Design the fixed base of a linear-motor stage on granite; 10 a year. Datum: middle of its underside, x across, y along travel, in mm.

- Granite: M5 threads at x ±40.5, y 0 and ±100.
- Two rails, 12 wide, 270 long, at x ±51, on z 14; M3 every 25 from the middle. The left one is the reference. Their guide blocks are 27 wide, start at z 17 and reach y ±126.
- Table underside: z 27, with a rib down to z 25.5 at x −37.5 to −35.5. Its magnet track fills x −5 to 35 down to z 6.
- Motor coil: on z 8, M3 at (−13.5, ±20).
- Stop dog: 28 long, at x −28.5, down to z 10.5, moves ±81. A bumper 14 across and 20 long, with M6 stud at z 17.5, meets it at each end with 3.6 kN.
- Limit switches: M3 at x −17, y ±72 and ±82.
- Encoder head: M3 on the face x 65, at y ±12, z 7.
- Cable exit: M3 in the rear end, x −58 and −44, z 5.5.
- Earth: M4 at (−14, 109).

Everything refers to the rails, so both rail seats, the motor's ledge and the track's channel are milled in one set-up, from 6061-T6, 130 x 270 mm.

The left rail lies against a shoulder 2 mm high. The right one has 0.5 mm of room, so that it can be set parallel with an indicator. The channel's floor is at 5 mm, 1 mm under the track. The ledge is at 8 mm, where the coil needs it.

The bumpers sit on solid bosses. Their faces lie 81 + 14 + 20 = 115 mm from the middle, which leaves 20 mm of metal behind each. A boss is 16 mm wide and 24.5 mm high, 2.5 mm under the table and 1 mm under its rib. The left guide blocks pass it with 0.5 mm to spare. A blow of 3.6 kN acts 9.5 mm above the lane's floor and bends it with no more than 32 N/mm².

The M5 heads are sunk to 8 mm beside the rails. The base is anodised, but for a spot 10 mm across round the earth's M4. That is masked and stays bare, since anodising insulates.

The part in build123d (millimetres):

```python
"""Lower stage base."""

from build123d import *

PITCH = {2: 0.4, 2.5: 0.45, 3: 0.5, 4: 0.7, 5: 0.8, 6: 1, 8: 1.25, 10: 1.5, 12: 1.75, 16: 2}
CLEARANCE = {2.5: 2.9, 3: 3.4, 4: 4.5, 5: 5.5, 6: 6.6, 8: 9, 10: 11}
COUNTERBORE = {2.5: 5, 3: 6.5, 4: 8, 5: 10, 6: 11}
STAGE_W = 130
BASE_L = {"y": 270, "x": 220}
TRAVEL, OVERTRAVEL = {"y": 150, "x": 100}, 6
BASE_H, RAIL_SEAT, LEDGE, CHANNEL = 16, 14, 8, 5
RAIL_X = 51
RAIL_W = 12
RAIL_PITCH = 25
TRACK_X = -5
TRACK_W = 40
COIL_SCREWS = [(-13.5, -20), (-13.5, 20)]
MOUNT_X = 40.5
MOUNTS = {axis: [(x, y) for x in (-MOUNT_X, MOUNT_X) for y in rows] for axis, rows in (("y", (-100, 0, 100)), ("x", (-50, 50)))}
LANE_X, BUMPER_Z, BUMPER_D, BUMPER_L, BUMPER_STUD = -28.5, 17.5, 14, 20, 6
BOSS_H = BUMPER_Z + BUMPER_D / 2
DOG_W = 13
DOG_L = 28
STAGE_DOWELS = [(LANE_X, y) for y in (-58, 58)]  # only a base with axis "x" has them
SWITCH_W, SWITCH_GAP, SWITCH_SCREWS = 8, 1, (-9, -19)  # from its sensing spot
SWITCH_X = LANE_X + DOG_W / 2 + SWITCH_GAP + SWITCH_W / 2
LIMIT_PAST = 2
READ_HEAD_SCREWS = [(-12, 7), (12, 7)]
EXIT_SCREWS = [(-58, 5.5), (-44, 5.5)]
APRON_SCREWS = [(44, 7), (55, 7)]
PLATE_DOWEL = 4
SLIP = 0.03
CUT = Mode.SUBTRACT
UP, DOWN, TO_LEFT, TO_RIGHT, TO_FRONT, TO_BACK = (0, 0, 1), (0, 0, -1), (-1, 0, 0), (1, 0, 0), (0, -1, 0), (0, 1, 0)
TURNS = {UP: Rot(0, 0, 0), DOWN: Rot(180, 0, 0), TO_LEFT: Rot(0, -90, 0), TO_RIGHT: Rot(0, 90, 0), TO_FRONT: Rot(90, 0, 0), TO_BACK: Rot(-90, 0, 0)}


def facing(way, level, spots):
    """Places on a face that looks along way and lies at level; spots hold the other two coordinates."""
    k = [abs(v) for v in way].index(1)
    return [Pos(*spot[:k], level, *spot[k:]) * TURNS[way] for spot in spots]


def on_face(way, level, spots):
    return Locations(*facing(way, level, spots))


def block(x0, x1, y0, y1, z0, z1, mode=Mode.ADD):
    with Locations((x0, y0, z0)):
        Box(x1 - x0, y1 - y0, z1 - z0, align=Align.MIN, mode=mode)


def rod(d, z0, z1, mode=Mode.ADD):
    with Locations((0, 0, (z0 + z1) / 2)):
        Cylinder(d / 2, z1 - z0, mode=mode)


def prism(plane, corners, start, end, r=0, mode=Mode.ADD):
    with BuildSketch(plane.offset(start)) as outline:
        Polygon(*corners, align=None)
        if r:
            fillet(outline.vertices(), r)
    extrude(outline.sketch, amount=end - start, dir=plane.z_dir, mode=mode)


def drilled(d, depth):
    rod(d, -depth, 0, CUT)


def tapped(m, depth):
    """A blind thread, drilled three pitches deeper."""
    drilled(m, depth)
    drilled(m - PITCH[m], depth + 3 * PITCH[m])


def counterbored(m, depth, sink):
    drilled(CLEARANCE[m], depth)
    drilled(COUNTERBORE[m], sink)


def pair(half):
    return -half, half


def rail_holes(axis):
    count = BASE_L[axis] // RAIL_PITCH + 1
    return [RAIL_PITCH * (k - (count - 1) / 2) for k in range(count)]


def boss_face(axis):
    """Where a bumper sits, from the base's middle."""
    return TRAVEL[axis] / 2 + OVERTRAVEL + DOG_L / 2 + BUMPER_L


def sensing_spot(axis):
    return TRAVEL[axis] / 2 + DOG_L / 2 + LIMIT_PAST


def switch_screws(axis):
    return [(SWITCH_X, s * (sensing_spot(axis) + y)) for s in pair(1) for y in SWITCH_SCREWS]


def base_earth(axis):
    return TRACK_X - 9, BASE_L[axis] / 2 - 26


def base_blank(axis):
    """A stage's base without its holes: rail seats, ledge, channel, and a boss at each end of the dog's lane."""
    half, edge, shoulder = BASE_L[axis] / 2, STAGE_W / 2, RAIL_X - RAIL_W / 2
    ledge, channel = TRACK_X - 2, TRACK_X + TRACK_W + 2
    boss, face = LANE_X + BUMPER_D / 2 + 0.5, boss_face(axis)
    # The left rail lies against its shoulder; the right one has room to be set parallel.
    prism(Plane.XZ, [(-edge, 0), (edge, 0), (edge, RAIL_SEAT), (shoulder - 0.5, RAIL_SEAT), (shoulder - 0.5, BASE_H), (channel, BASE_H), (channel, CHANNEL),
                     (ledge, CHANNEL), (ledge, LEDGE), (boss, LEDGE), (boss, BASE_H), (-shoulder, BASE_H), (-shoulder, RAIL_SEAT), (-edge, RAIL_SEAT)], -half, half)
    prism(Plane.XY, [(-channel, -face), (ledge, -face), (ledge, face), (-channel, face)], LEDGE, BASE_H, r=3.5, mode=CUT)
    for y0, y1 in ((-half, -face), (face, half)):
        block(-channel, boss, y0, y1, BASE_H, BOSS_H)


axis = "y"
scale_side = TO_RIGHT

half, edge = BASE_L[axis] / 2, STAGE_W / 2
with BuildPart() as piece:
    base_blank(axis)
    with on_face(UP, BASE_H, MOUNTS[axis]):
        counterbored(5, BASE_H, BASE_H - LEDGE)
    with on_face(UP, RAIL_SEAT, [(x, y) for x in pair(RAIL_X) for y in rail_holes(axis)]):
        tapped(3, 6)
    with on_face(UP, LEDGE, COIL_SCREWS + switch_screws(axis)):
        drilled(3, LEDGE)
    with on_face(UP, LEDGE, [base_earth(axis)]):
        drilled(4, LEDGE)
    with on_face(scale_side, scale_side[0] * edge, READ_HEAD_SCREWS):
        tapped(3, 6)
    with on_face(TO_BACK, half, EXIT_SCREWS):
        tapped(3, 6)
    for way in (TO_FRONT, TO_BACK):
        with on_face(way, way[1] * half, [(LANE_X, BUMPER_Z)]):
            drilled(BUMPER_STUD, half - boss_face(axis))
        if axis == "x":
            with on_face(way, way[1] * half, APRON_SCREWS):
                tapped(3, 6)
    if axis == "x":
        with on_face(UP, LEDGE, STAGE_DOWELS):
            drilled(PLATE_DOWEL + SLIP, LEDGE)

result = piece.part
```
